In a toy's gear train, this piece passes the motion from a small fast pinion to the last wheel. It turns on a fixed 2 mm steel pin between two bosses, 10.9 mm apart. Datum: 0.2 mm in front of the rear boss.
- Driven by a 10-tooth pinion of module 0.6, profile shift +0.3, 13.2 mm away, which spans −1.0 to 3.5 mm.
- Drives a 34-tooth wheel of module 0.8, profile shift −0.3, 17.6 mm away, which spans 6.2 to 10.0 mm.
- Pressure angle 20 degrees.
- The last wheel turns at 61 rpm with 0.1 N m at most.
- Greased once, for life, and it should run quietly.
- 100,000 pieces a year.

The centre distances fix the teeth: 2 × 13.2 / 0.6 − 10 = 34 on the wheel, and 2 × 17.6 / 0.8 − 34 = 10 on the pinion. Both are moulded as one piece in acetal, which runs well on a greased steel pin.

A 10-tooth pinion would be badly undercut, so its profile is shifted out by 0.3 modules. The wheel is shifted in by as much, to suit its mate at the standard distance.

The last wheel's 0.1 N m gives 0.1 / 0.0136 = 7.4 N at the pinion's teeth. Over 3.8 mm of contact that is about 10 MPa, with a form factor of 0.25. The wheel is 3 mm wide and the pinion 7.5 mm long, to reach its mate.

A ring 1.2 mm deep is taken out of the wheel's back, which evens the walls and helps the teeth cool true. All teeth lie in one half of the mould, so wheel and pinion stay concentric. The bore is 2.12 mm.

The part in build123d (millimetres):

```python
"""Second gear. z points forward along the pin; the brief's datum is the wheel's rear face, at z = -3.2."""

import math
from build123d import *

def polar(start, length, angle):
    return start[0] + length * math.cos(math.radians(angle)), start[1] + length * math.sin(math.radians(angle))


DRAFT, RIB_DRAFT = 1, 0.6
PINION, WHEEL, PINION_SHIFT, BACKLASH = 10, 34, 0.3, 0.1
FINE, COARSE = 0.6, 0.8  # modules of the first two stages and of the last
SECOND_LEVELS = (-3.2, -0.2, 7.3)
GEAR_PIN = (2, 26)


def lean(height, draft=DRAFT):
    return abs(height) * math.tan(math.radians(draft))


def pilot(d, floor, mouth, mode=Mode.SUBTRACT, draft=RIB_DRAFT):
    """A cored hole with a lead-in, d across at its mouth."""
    lead = math.copysign(0.35, floor - mouth)
    profile = Wire.make_polygon([(0, 0, floor), (d / 2 - lean(floor - mouth - lead, draft), 0, floor), (d / 2, 0, mouth + lead), (d / 2 + 0.35, 0, mouth), (0, 0, mouth)])
    add(Solid.revolve(Face(profile), 360, Axis.Z), mode=mode)


def bore(d, floor, mouth):
    """A seat with a lead-in and no draft, for a pin or shaft."""
    pilot(d, floor, mouth, draft=0)


def prism(outline, low, high, draft=0):
    return extrude(Pos(0, 0, low) * outline, high - low, dir=(0, 0, 1), taper=draft, mode=Mode.PRIVATE)


def gear(module, teeth):
    """Involute teeth of 20 degrees, one of them on +x. Pinions are shifted out, wheels in."""
    shift, pressure = PINION_SHIFT if teeth == PINION else -PINION_SHIFT, math.radians(20)
    pitch = module * teeth / 2
    base, root, tip = pitch * math.cos(pressure), pitch + module * (shift - 1.25), pitch + module * (shift + (0.9 if teeth == PINION else 1))
    involute = lambda a: math.tan(a) - a
    half = lambda r: math.degrees((module * (math.pi / 2 + 2 * shift * math.tan(pressure)) - BACKLASH / 2) / (2 * pitch) + involute(pressure) - involute(math.acos(min(base / r, 1))))
    low = max(base, root)
    flank = [low, (low + tip) / 2, tip]
    edges = []
    for k in range(teeth):
        at = lambda r, side, k=k: polar((0, 0), r, k * 360 / teeth + side * half(r))
        rising, falling = [at(r, -1) for r in flank], [at(r, 1) for r in flank[::-1]]
        gap = [falling[-1], *([at(root, 1), at(root, -1, k + 1)] if root < base else []), at(low, -1, k + 1)]
        edges += [Edge.make_three_point_arc(*rising), Edge.make_line(rising[-1], falling[0]), Edge.make_three_point_arc(*falling), *map(Edge.make_line, gap, gap[1:])]
    return Face(Wire(edges))


levels = SECOND_LEVELS
pinion_module = COARSE

rear, step, front = levels
with BuildPart() as wheel:
    add(prism(gear(FINE, WHEEL), rear, step))
    add(prism(gear(pinion_module, PINION), step, front))
    with BuildSketch(Plane.XY.offset(rear)):
        Circle(7.6)
        Circle(2.6, mode=Mode.SUBTRACT)
    extrude(amount=1.2, mode=Mode.SUBTRACT)
    bore(GEAR_PIN[0] + 0.12, front, rear)

result = wheel.part
```
